- Standing foot of a palletizing robot; 400 a year. Datum: turning axis at floor level, z up, x to the rear.
- Floor: eight M20 bolts at (±317, ±233) and (±233, ±317).
- Waist reducer: standing face at z 231, pilot 300 mm, eighteen M16 screws from below on a 240 mm circle, one 10 mm dowel. Its case turns from z 241 up.
- A standing cable tube, 78 mm spigot, on the axis.
- Stop block at x 350 to 458, y ±60, underside z 210: two M12 screws, three 20 mm dowels. It takes 28 kN sideways at radius 277, and up to 100 kN once in an emergency.
- Connector plate at x 536, 300 × 182 mm; battery cover at y 356, 252 × 96 mm.
- A cable loop turns inside; the underside gets a cover, 608 mm across, its top at z 13, with twelve M6 screws on a 592 mm circle.
- The reducer's grease drains through a hole in its standing face at (−135, 0). An 8 mm gauge key sets the waist's zero in the neck's top, on the +y side.
- Inside the rear box, at x 444: harness holder on two M6 screws at y −120, z 89 and 125; earth lug on one M6 screw at y 120, z 107.
- Loads: 7.8 kN·m about the axis, 10 kN·m tilting. Splash and dust.

The base must be stiff, hollow and open below, with boxes on two sides. That shape suits a ductile iron sand casting round one core.

A cone narrows from 596 to 466 mm across, with walls of about 20 mm. It leads the tilting moment from the reducer to four pads, each 47 mm thick with two 22 mm bolt holes. Tilting pulls hardest when the arm points over a corner: the pad behind it then takes about 10 / 0.78 / 2 = 6.4 kN on each of its two bolts. Only the pads touch the floor, so only they are milled there. M12 jacking threads level the foot.

The deck is 26 mm thick, and its screws go in through the open cone. Friction carries the waist's torque if each holds 7840 / (18 × 0.15 × 0.12) = 24 kN, which is easy for M16. The neck ends at z 238, 3 mm under the turning case.

Gaskets lie in cast steps 4 mm deep, so the covers seat on metal.

The model, in CadQuery:

```python
"""Base."""

import math
import cadquery as cq

EDGE = 0.5  # the chamfer on turned edges, on rims and at the mouths of open holes
ZERO_KEY, ZERO_DEPTH = 8, 4
UP = (0, 0, 1)
DOWN = (0, 0, -1)
NEAR = (0, -1, 0)
FRONT = (-1, 0, 0)
REAR = (1, 0, 0)
PITCH = {3: 0.5, 4: 0.7, 5: 0.8, 6: 1, 8: 1.25, 10: 1.5, 12: 1.75, 16: 2}
CORE = {3: 2.5, 4: 3.3, 5: 4.2, 6: 5, 8: 6.8, 10: 8.5, 12: 10.2, 16: 14}
CLEAR = {3: 3.4, 4: 4.5, 5: 5.5, 6: 6.6, 8: 9, 10: 11, 12: 13.5, 16: 17.5}
DRAFT = 1.5
FOAM_ROOM = 4


class Holes:
    def __init__(self, at, way, d, depth, kind="drill", through=False, sink=0, fine=0, passage=0):
        self.at, self.way, self.d, self.depth = at, way, d, depth
        self.kind, self.through, self.sink = kind, through, sink
        self.fine, self.passage = fine, passage


def polar(r, angle, centre=(0, 0)):
    return centre[0] + r * math.cos(math.radians(angle)), centre[1] + r * math.sin(math.radians(angle))


def circle(r, count, start=0, centre=(0, 0)):
    return [polar(r, start + 360 * k / count, centre) for k in range(count)]


def at_y(y, points):
    return [(x, y, z) for x, z in points]


def at_z(z, points):
    return [(x, y, z) for x, y in points]


def corners(w, h, centre=(0, 0)):
    return [(centre[0] + i * w / 2, centre[1] + j * h / 2) for i, j in ((1, 1), (-1, 1), (-1, -1), (1, -1))]


def broken(holes):
    """Holes that stay open, with their mouths chamfered."""
    holes.sink = holes.d + 2 * EDGE
    return holes


# hollow cycloidal reducer RV-320C, ratio 35.61, 3136 N m
J1_HUB, HUB_COUNT, HUB_R, J1_DOWEL = 300, 18, 120, (10, 20)
CASE_BACK = 10  # the case ends this far behind the carrier's face
DOWEL_OUT = 6

PLUG, PLUG_PITCH, PLUG_LENGTH, PLUG_SINK = 10, 1, 8, 18
PLUG_DEPTH = math.floor((PLUG_SINK - PLUG) / 2 + 0.2) + PLUG_LENGTH + 2 * PLUG_PITCH

BASE_SIDE, BASE_CORNER, PLATE_TOP, PLATE_RELIEF = 712, 98, 41, 10
PAD_FROM, PAD_INNER, PAD_TOP, PAD_CENTRE = 180, 310, 47, 275
BASE_WALL, DECK_UNDER, J1_FACE, J1_GAP = 18, 205, 231, 3  # the reducer's case turns J1_GAP above the neck
CONE_R, CONE_FROM, NECK_R, NECK_FROM, NECK_TOP = 298, 64, 233, 185, J1_FACE + CASE_BACK - J1_GAP
BOX_HALF, BOX_STEP, BOX_WIDE, BOX_END, BOX_TOP = 127, 428, 161, 536, 204
BOX_MOUTH, BOX_SEAL, BOX_MIDDLE, BOX_INNER_STEP = (254, 116), 10, 107, BOX_STEP + 16
CELL_BOX_HALF, CELL_BOX_TOP, CELL_BOX_END = 133, 157, 356
CELL_MOUTH, CELL_SEAL, CELL_MIDDLE = (200, 70), 8, 102
BOTTOM_R, BOTTOM_Z, BOTTOM_SEAL, BOTTOM_SCREWS = 304, 13, (CONE_R - BASE_WALL - 2, 287), circle(296, 12, 15)  # the cover that shuts the cone from below
STOP_X = (350, 458)
STOP_HALF = 60
STOP_PAD = 210
STOP_SCREWS, STOP_DOWELS, STOP_DOWEL = [(383, y) for y in (-46, 46)], [(410, -46), (410, 46), (368, 0)], (20, 40)
STOP_DOWEL_HOLE = STOP_DOWEL[0] - 0.03
TUBE_SPIGOT = 78
DRAIN_Z, DRAIN_R, DECK_RIM = 220, 135, DECK_UNDER + 3
HOLDER_Y = -120
HOLDER_SPAN = 36
PAD_CENTRES = corners(2 * PAD_CENTRE, 2 * PAD_CENTRE)
JACKS, JACK_THREAD = [p for c in PAD_CENTRES for p in circle(38, 4, 0, c)], 24
PLATE_SCREWS = [(y, BOX_MIDDLE + z) for y in (-140, 0, 140) for z in (-79, 79)]
CELL_SCREWS = corners(232, 76, (0, CELL_MIDDLE))
BASE = {
    "floor bolts": broken(Holes(at_z(PAD_TOP, [(x + s * math.copysign(42, x), y - s * math.copysign(42, y)) for x, y in PAD_CENTRES for s in (1, -1)]), DOWN, 22, PAD_TOP, through=True)),
    "jacking threads": broken(Holes(at_z(PAD_TOP, JACKS), DOWN, 12, JACK_THREAD, "tap", True)),
    "jacking ways": broken(Holes(at_z(0, JACKS), UP, CLEAR[12], PAD_TOP - JACK_THREAD)),  # they let the screws through to the floor
    "tooling": broken(Holes(at_z(PAD_TOP, PAD_CENTRES), DOWN, 8, PAD_TOP, through=True)),
    "reducer screws": Holes(at_z(DECK_UNDER, circle(HUB_R, HUB_COUNT, 180 / HUB_COUNT)), UP, CLEAR[16], J1_FACE - DECK_UNDER, through=True),
    "stop": Holes(at_z(STOP_PAD, STOP_SCREWS), DOWN, 12, 20, "tap"),
    "stop dowels": Holes(at_z(STOP_PAD, STOP_DOWELS), DOWN, STOP_DOWEL_HOLE, STOP_DOWEL[1] / 2, "ream"),
    "reducer dowel": Holes([(HUB_R, 0, J1_FACE)], DOWN, J1_DOWEL[0], J1_DOWEL[1] - DOWEL_OUT, "ream"),
    "holder": Holes([(BOX_INNER_STEP, HOLDER_Y, BOX_MIDDLE + s * HOLDER_SPAN / 2) for s in (-1, 1)], FRONT, 6, 13, "tap"),
    "drain": Holes([(-NECK_R, 0, DRAIN_Z)], REAR, PLUG, PLUG_DEPTH, "tap", sink=PLUG_SINK, fine=PLUG_PITCH, passage=NECK_R - DRAIN_R + 6),
    "drain mouth": Holes([(-DRAIN_R, 0, J1_FACE)], DOWN, CORE[PLUG], J1_FACE - DRAIN_Z - 2),
    "connector plate": Holes([(BOX_END, y, z) for y, z in PLATE_SCREWS], FRONT, 6, 14, "tap"),
    "battery cover": Holes(at_y(CELL_BOX_END, CELL_SCREWS), NEAR, 6, 14, "tap"),
    "bottom cover": Holes(at_z(BOTTOM_Z, BOTTOM_SCREWS), UP, 6, 12, "tap"),
    "earth": Holes([(BOX_INNER_STEP, 120, BOX_MIDDLE)], FRONT, 6, 13, "tap"),
}


def outline(plane, *points):
    """A closed outline through corners (u, v) or (u, v, radius), the first of them sharp."""
    sketch = cq.Workplane(plane).moveTo(*points[0])
    for before, corner, after in zip(points, points[1:], points[2:] + points[:1]):
        if len(corner) == 2:
            sketch = sketch.lineTo(*corner)
            continue
        here, r = cq.Vector(*corner[:2]), corner[2]
        a = (cq.Vector(*before[:2]) - here).normalized()
        b = (cq.Vector(*after[:2]) - here).normalized()
        half = a.getAngle(b) / 2
        run = r / math.tan(half)
        start, end = here + a * run, here + b * run
        middle = here + (a + b).normalized() * (r / math.sin(half) - r)
        sketch = sketch.lineTo(start.x, start.y).threePointArc((middle.x, middle.y), (end.x, end.y))
    return sketch.close()


def oblong(length, width, r):
    return cq.Sketch().rect(length, width).vertices().fillet(r)


def slab(length, width, r, start, end, draft=DRAFT, edge=0):
    """An oblong drawn from the level start to the level end, narrowing by the draft, its far rim chamfered."""
    height = abs(end - start)
    body = cq.Workplane("XY").placeSketch(oblong(length, width, r)).extrude(height, taper=draft)
    if edge:
        grow = height * (1 - math.tan(math.radians(draft))) - edge
        body = body.intersect(
            cq.Workplane("XY").placeSketch(oblong(length + 2 * grow, width + 2 * grow, r + grow)).extrude(height, taper=45)
        )
    if end < start:
        body = body.rotate((0, 0, 0), (1, 0, 0), 180)
    return body.translate((0, 0, start))


def turned(*profile):
    """A profile of (radius, z) corners revolved about z."""
    return outline("XZ", *profile).revolve(360, (0, 0), (0, 1))


def core(holes):
    return holes.d - holes.fine if holes.fine else CORE[holes.d]


def drill_depth(holes):
    """How far a hole's full diameter goes: blind threads and reamed holes are drilled deeper."""
    return holes.passage or holes.depth + (0 if holes.kind == "drill" else 3 * PITCH[holes.d] if holes.kind == "tap" else 2)


def cutter(holes):
    """What one hole takes away, along +z from its mouth."""
    r, depth = holes.d / 2, holes.depth
    mouth = [(holes.sink / 2 + 1, -1), (r, holes.sink / 2 - r)] if holes.sink else [(r, -1)]
    if holes.through:
        return turned((0, -1), *mouth, (r, depth + 1), (0, depth + 1))
    small = core(holes) / 2 if holes.kind == "tap" else r - 0.1 if holes.kind == "ream" else r
    bottom = drill_depth(holes)
    rest = [(r, depth), (small, depth), (small, bottom)] if small < r else [(r, bottom)]
    return turned((0, -1), *mouth, *rest, (0, bottom + small * math.tan(math.radians(20))))


def base_outside():
    lean = math.tan(math.radians(DRAFT))
    boxes = (
        outline("XY", (150, -BOX_HALF - 3), (BOX_STEP, -BOX_HALF - 3, 8), (BOX_STEP, -BOX_WIDE - 3, 14), (BOX_END + 20, -BOX_WIDE - 3, 14),
                (BOX_END + 20, BOX_WIDE + 3, 14), (BOX_STEP, BOX_WIDE + 3, 14), (BOX_STEP, BOX_HALF + 3, 8), (150, BOX_HALF + 3))
        .extrude(BOX_TOP - PLATE_RELIEF, taper=1)
        .faces(">Z").edges().fillet(6)
        .translate((0, 0, PLATE_RELIEF))
        .cut(cq.Workplane("YZ", origin=(BOX_END, 0, 0)).rect(500, 500).extrude(50))
    )
    cell_box = (
        slab(2 * CELL_BOX_HALF + 4, 240, 14, PLATE_TOP - 5, CELL_BOX_TOP, 1)
        .faces(">Z").edges().fillet(6)
        .translate((0, 270, 0))
        .cut(cq.Workplane("XZ", origin=(0, CELL_BOX_END, 0)).rect(400, 400).extrude(-50))
    )
    body = slab(BASE_SIDE, BASE_SIDE, BASE_CORNER, PLATE_RELIEF, 0, edge=EDGE).union(
        slab(BASE_SIDE, BASE_SIDE, BASE_CORNER, PLATE_RELIEF, PAD_TOP)
    )
    # the feet are chamfered along the channels too
    foot_from = PAD_FROM - math.tan(math.radians(10)) + EDGE + 1
    for turn in (0, 90):  # the plate is thinner between its four pads
        for channel in (
            slab(2 * BASE_SIDE, 2 * PAD_FROM, 5, PAD_TOP + 1, PLATE_TOP, 10),
            slab(2 * BASE_SIDE, 2 * PAD_FROM, 5, -1, PLATE_RELIEF, 10),
            slab(2 * BASE_SIDE, 2 * foot_from, 5, -1, EDGE + 0.4, 45),
        ):
            body = body.cut(channel.rotate((0, 0, 0), (0, 0, 1), turn))
    body = body.cut(slab(2 * PAD_INNER, 2 * PAD_INNER, 5, PAD_TOP + 1, PLATE_TOP, 10).rotate((0, 0, 0), (0, 0, 1), 45))
    rim = EDGE / (1 - lean)
    cone = turned((0, 20), (CONE_R + 7, 20), (CONE_R + 7, PLATE_TOP + 0.5), (CONE_R + 0.6, PLATE_TOP + 0.5, 6), (CONE_R, CONE_FROM, 14),
                  (NECK_R + (NECK_TOP - NECK_FROM) * lean, NECK_FROM, 16), (NECK_R + rim * lean, NECK_TOP - rim), (NECK_R - EDGE, NECK_TOP), (0, NECK_TOP))
    stop_pad = slab(STOP_X[1] - STOP_X[0] + 12, 2 * STOP_HALF + 12, 8, BOX_TOP - 2, STOP_PAD, 10, EDGE).translate((sum(STOP_X) / 2, 0, 0))
    return body.union(cone).union(boxes).union(cell_box).union(stop_pad)


def round_mouth(size, margin=0):
    """The opening of a box, or a line that runs round it at a margin."""
    return oblong(size[0] + 2 * margin, size[1] + 2 * margin, 12 + margin)


def along_x(sketch, start, end, middle):
    return cq.Workplane("YZ", origin=(start, 0, middle)).placeSketch(sketch).extrude(end - start)


def along_y(sketch, start, end, middle):
    return cq.Workplane("XZ", origin=(0, start, middle)).placeSketch(sketch).extrude(start - end)


def base_room():
    """The hollow of cone and boxes."""
    mouth, step = BOTTOM_SEAL[0], BOTTOM_SEAL[1] + 1
    return (
        turned((0, -5), (BOTTOM_R + 2 + EDGE + 5, -5), (BOTTOM_R + 2, EDGE), (BOTTOM_R + 2, BOTTOM_Z), (step, BOTTOM_Z), (step, BOTTOM_Z + FOAM_ROOM),
               (mouth, BOTTOM_Z + FOAM_ROOM), (mouth, CONE_FROM - 6, 20), (NECK_R - BASE_WALL - 4, NECK_FROM - 4, 20),
               (NECK_R - BASE_WALL - 4, DECK_RIM, 8), (150, DECK_RIM), (147, DECK_UNDER), (0, DECK_UNDER))
        .union(along_x(oblong(2 * (BOX_HALF - 15), 144, 16), 120, BOX_STEP + 30, BOX_MIDDLE))
        .union(along_x(oblong(2 * (BOX_WIDE - 15), 166, 16), BOX_INNER_STEP, BOX_END - 22, BOX_MIDDLE - 1).faces("|X").edges().fillet(8))
        .union(along_x(round_mouth(BOX_MOUTH), BOX_END - 40, BOX_END + 5, BOX_MIDDLE))
        .union(along_x(round_mouth(BOX_MOUTH, BOX_SEAL + 1), BOX_END - FOAM_ROOM, BOX_END + 5, BOX_MIDDLE))
        .union(along_y(oblong(2 * (CELL_BOX_HALF - 18), 106, 12), 130, CELL_BOX_END - 20, CELL_MIDDLE - 13).faces("|Y").edges().fillet(6))
        .union(along_y(round_mouth(CELL_MOUTH), CELL_BOX_END - 40, CELL_BOX_END + 5, CELL_MIDDLE))
        .union(along_y(round_mouth(CELL_MOUTH, CELL_SEAL + 1), CELL_BOX_END - FOAM_ROOM, CELL_BOX_END + 5, CELL_MIDDLE))
    )


# the seats of the reducer and the tube
hub, tube = J1_HUB / 2, TUBE_SPIGOT / 2
seats = turned((0, DECK_UNDER - 1), (tube, DECK_UNDER - 1), (tube, J1_FACE - 1), (tube + 1, J1_FACE), (hub, J1_FACE),
               (hub, NECK_TOP - 1), (hub + 2, NECK_TOP + 1), (0, NECK_TOP + 1))

# J1 zero
zero = (
    cq.Workplane("XY", origin=(0, NECK_R - 7, NECK_TOP - ZERO_DEPTH))
    .slot2D(26 + ZERO_KEY, ZERO_KEY, 90)
    .extrude(ZERO_DEPTH + 1)
)

result = base_outside().cut(base_room()).cut(seats)
for holes in BASE.values():
    tool = cutter(holes).val()
    tools = [tool.moved(cq.Location(cq.Plane(origin=at, normal=holes.way))) for at in holes.at]
    result = result.cut(cq.Workplane("XY").newObject(tools), clean=False)
result = result.cut(zero, clean=False)
```
